- Carries the aerials at the tail of a drone and guides its power leads.
- Datum: midway between two 6 mm posts 26 apart, at the deck's underside; y rearward, z up, mm. The posts run down to a plate at z -35, which ends at y 6.
- A plug block grips the posts from z 0 to -10. Behind them it fills y 4.4 to 16.4, z -6 to 12, and 31 of width.
- An SMA bulkhead socket for the video antenna, behind the block, leaning back 25°.
- Two upright 3 mm aerial tubes, 20 apart, whose aerials come up from below.
- Two 4 mm leads, 7.2 apart, run forward between the posts at z -18.
- Pushed on from above without screws. It bears the aerials' weight, knocks in a crash and, as the plug block rests on its sleeves, the push of plugging in the battery.
- 500 a year.

Sleeves, struts, clips and a tilted cup in one piece would need a complicated mould. At 500 a year it is sintered from PA12 powder, which needs no supports.

Two sleeves, 14 mm tall, fit under the plug block. Nylon is stiff, so their 5.8 mm bores are slit by 1 mm and spring onto the 6 mm posts. Two struts, 3 mm thick, stand on the plate and pass under and behind the block to a neck 0.4 mm clear of it. Their feet, 3 mm square, take the push of the battery's plug to the plate. They overhang its end by 0.5 mm, so 3 x 2.5 mm of each bears: even 100 N on the two is 100 / 15 = 6.7 MPa, and PA12 bears over 40.

The neck has a socket for each tube. Ribs close it to 2.8 mm, so the tubes hold without glue, and a slanting 2 mm way lets each aerial in from between the struts. Behind it a cup leans back 25°, with a 6.5 mm hole in a 2 mm floor for the SMA socket. A web between the sleeves has two clips with 3.2 mm mouths, into which the leads snap from above.

CAD program (CadQuery, mm):

```python
"""Antenna holder. Stands on the bottom plate behind the rear standoffs. Two struts carry a cup that leans back, with a hole for the video antenna's socket."""

import cadquery as cq

LEAD_IN = 0.4
GAP = 0.4  # between printed pieces and their neighbours
RIB_W = 0.8  # crush ribs in printed bores
ARM_T = 7
MIDDLE_T = 3
BAY_H = 25
ARM_Z = 10  # top of the plate that the posts and struts stand on, above the ground
MIDDLE_Z = ARM_Z + ARM_T
BAY_Z = MIDDLE_Z + MIDDLE_T
DECK_Z = BAY_Z + BAY_H
POST_D = 6
TAIL_X, TAIL_Y = 13, 121
TAIL_POST_H = DECK_Z - ARM_Z
DECK_X, STRAP_X = 34, 33  # the edge, and the recesses for 20 mm battery straps
DECK_PLAN = [(20.5, -64.5, 4), (21.5, -51, 5), (DECK_X, -43, 3), (DECK_X, -35, 2), (STRAP_X, -33, 2), (STRAP_X, -11, 2),
             (DECK_X, -9, 2), (DECK_X, 15, 2), (STRAP_X, 17, 2), (STRAP_X, 39, 2), (DECK_X, 41, 2), (DECK_X, 55, 6),
             (21, 74, 12), (17.5, 125, 3)]
TAIL_SLEEVE_D = 10
SLEEVE_BORE, SLEEVE_SLIT = POST_D - 0.2, 1  # slit down the front, each sleeve springs on its standoff
PLUG_SLEEVE_H, ANTENNA_SLEEVE_H = 10, 14
BLOCK_L = 12
BLOCK_BOTTOM = -6
BLOCK_Y = DECK_PLAN[-1][1] - TAIL_Y + GAP + BLOCK_L / 2
XT60_PITCH = 7.2
XT60_BACK = 8
XT60_CUP = 4
PLUG_SEAT_Z = 6
NECK_Y = BLOCK_Y + BLOCK_L / 2 + GAP
TAIL_NECK_W, TAIL_NECK_L, TAIL_NECK_TOP, TAIL_NECK_BOTTOM, STRUT_T = 26, 6, 10, 0, 3
LEG_Y, KNEE_Y, STRUT_BELLY, STRUT_TIP = 3.5, 8, (22, -15), (28, 0)
TUBE_X, TUBE_BOSS_H = 10, 1.5
TUBE_D, TUBE_CRUSH, TUBE_DEPTH, AERIAL_WAY = 3, 0.2, 7.5, 2  # ribbed sockets grip the receiver's 3 mm aerial tubes
HUMP_W, HUMP_H = 10, 2
CUP_W, CUP_L, CUP_H, CUP_WALL, CUP_TILT = 24, 19, 8, 2, 25
SMA_HOLE = 6.5  # SMA bulkhead socket
LEAD_D = 4
LEAD_BEND = 12
LEAD_Z = PLUG_SEAT_Z - XT60_BACK - XT60_CUP - LEAD_BEND
CLIP_Y, CLIP_T, CLIP_H, CLIP_MOUTH = -3, 2, 10, 3.2  # a web between the antenna holder's sleeves holds the leads


def pair(x, y):
    return [(x, y), (-x, y)]


def rounded_rect(w, h, r):
    return cq.Sketch().rect(w, h).vertices().fillet(r)


def ribbed_bore(d, crush, depth):
    """A bore down from the origin that clears a rod of diameter d, but for three ribs that close on it by crush."""
    ribs = cq.Workplane("XY").polarArray(d / 2, 90, 360, 3).rect(d / 2, RIB_W).extrude(-depth)
    core = cq.Workplane("XY").circle((d - crush) / 2).extrude(-depth)
    return cq.Workplane("XY").circle((d + GAP) / 2).extrude(-depth).cut(ribs).union(core)


def tail_sleeves(top, height):
    """Two sleeves, solid as yet, for the rear standoffs."""
    return (
        cq.Workplane("XY", origin=(0, 0, top))
        .pushPoints(pair(TAIL_X, 0))
        .circle(TAIL_SLEEVE_D / 2)
        .extrude(-height)
    )


def sleeve_bore(height):
    """What is taken out of a sleeve: a tight bore with a lead-in at each end, and the slit that lets it spring."""
    r = SLEEVE_BORE / 2
    slit = (
        cq.Workplane("XY")
        .box(SLEEVE_SLIT, TAIL_SLEEVE_D, height, centered=(True, False, False))
        .translate((0, -TAIL_SLEEVE_D, -height))
    )
    return (
        cq.Workplane("XZ")
        .polyline([(0, 0), (0, -height), (r + LEAD_IN, -height), (r, LEAD_IN - height), (r, -LEAD_IN), (r + LEAD_IN, 0)])
        .close()
        .revolve(360, (0, 0), (0, 1))
        .union(slit)
    )


low, back = -PLUG_SLEEVE_H - ANTENNA_SLEEVE_H, NECK_Y + TAIL_NECK_L
cup = (
    cq.Workplane("XY", origin=(0, back, TAIL_NECK_TOP))
    .transformed(rotate=(-CUP_TILT, 0, 0))
    .center(0, CUP_L / 2)
)
strut = (
    cq.Sketch()
    .polygon([(0, low), (LEG_Y, low), (LEG_Y, -TAIL_POST_H), (LEG_Y + STRUT_T, -TAIL_POST_H), (KNEE_Y, low),
              STRUT_BELLY, STRUT_TIP, (back, TAIL_NECK_TOP - 4), (NECK_Y, TAIL_NECK_TOP - 4), (NECK_Y, BLOCK_BOTTOM - 1),
              (KNEE_Y, -PLUG_SLEEVE_H - GAP), (0, -PLUG_SLEEVE_H - GAP), (0, low)])
    .vertices(cq.NearestToPointSelector((KNEE_Y, low, 0)))
    .fillet(6)
    .reset()
    .vertices(cq.NearestToPointSelector((*STRUT_BELLY, 0)))
    .fillet(8)
    .reset()
)

holder = tail_sleeves(-PLUG_SLEEVE_H, ANTENNA_SLEEVE_H)
for x in (CUP_W / 2 - STRUT_T, -CUP_W / 2):
    holder = holder.union(cq.Workplane("YZ", origin=(x, 0, 0)).placeSketch(strut).extrude(STRUT_T))

neck = (
    cq.Workplane("XY")
    .box(TAIL_NECK_W, TAIL_NECK_L, TAIL_NECK_TOP - TAIL_NECK_BOTTOM, centered=(True, False, False))
    .translate((0, NECK_Y, TAIL_NECK_BOTTOM))
)
hump = (
    cq.Workplane("XZ", origin=(0, back, TAIL_NECK_TOP))
    .placeSketch(rounded_rect(HUMP_W, 2 * HUMP_H, HUMP_H - 0.2))
    .extrude(TAIL_NECK_L)
)
tubes = [(x, NECK_Y + TAIL_NECK_L / 2, TAIL_NECK_TOP + TUBE_BOSS_H) for x in (TUBE_X, -TUBE_X)]
bosses = (
    cq.Workplane("XY", origin=(0, 0, TAIL_NECK_TOP))
    .pushPoints(pair(TUBE_X, NECK_Y + TAIL_NECK_L / 2))
    .circle(TAIL_NECK_L / 2 - GAP)
    .extrude(TUBE_BOSS_H)
)
holder = holder.union(neck).union(hump).union(bosses)

holder = (
    holder
    .union(cup.placeSketch(rounded_rect(CUP_W, CUP_L, CUP_WALL)).extrude(-CUP_H))
    .cut(cup.placeSketch(rounded_rect(CUP_W - 2 * CUP_WALL, CUP_L - 2 * CUP_WALL, 1)).extrude(CUP_WALL - CUP_H))
    .cut(cup.circle(SMA_HOLE / 2).extrude(-CUP_H))
)

socket = ribbed_bore(TUBE_D, TUBE_CRUSH, TUBE_DEPTH)
lead_in = cq.Workplane(
    obj=cq.Solid.makeCone(TUBE_D / 2 - LEAD_IN, TUBE_D / 2 + LEAD_IN, 2 * LEAD_IN, pnt=cq.Vector(0, 0, -2 * LEAD_IN))
)
for at in tubes:
    holder = holder.cut(socket.translate(at)).cut(lead_in.translate(at))
for x, y, z in tubes:  # each aerial comes up into its tube from between the struts
    way = cq.Plane(origin=(x, y, z - TUBE_DEPTH + 1), xDir=(0, 1, 0), normal=(-x, 0, -TUBE_X))
    holder = holder.cut(cq.Workplane(way).circle(AERIAL_WAY / 2).extrude(TUBE_X))

leads = cq.Workplane("XZ", origin=(0, CLIP_Y, LEAD_Z))
clip = (
    cq.Workplane("XY")
    .box(2 * TAIL_X - POST_D / 2, CLIP_T, CLIP_H, centered=(True, True, False))
    .translate((0, CLIP_Y, low))
    .cut(leads.pushPoints(pair(XT60_PITCH / 2, 0)).circle(LEAD_D / 2).extrude(CLIP_T, both=True))
    .cut(leads.pushPoints(pair(XT60_PITCH / 2, CLIP_H / 2)).rect(CLIP_MOUTH, CLIP_H).extrude(CLIP_T, both=True))
)
holder = holder.union(clip)

bore = sleeve_bore(ANTENNA_SLEEVE_H)
for x in (TAIL_X, -TAIL_X):
    holder = holder.cut(bore.translate((x, 0, -PLUG_SLEEVE_H)))

result = holder
```
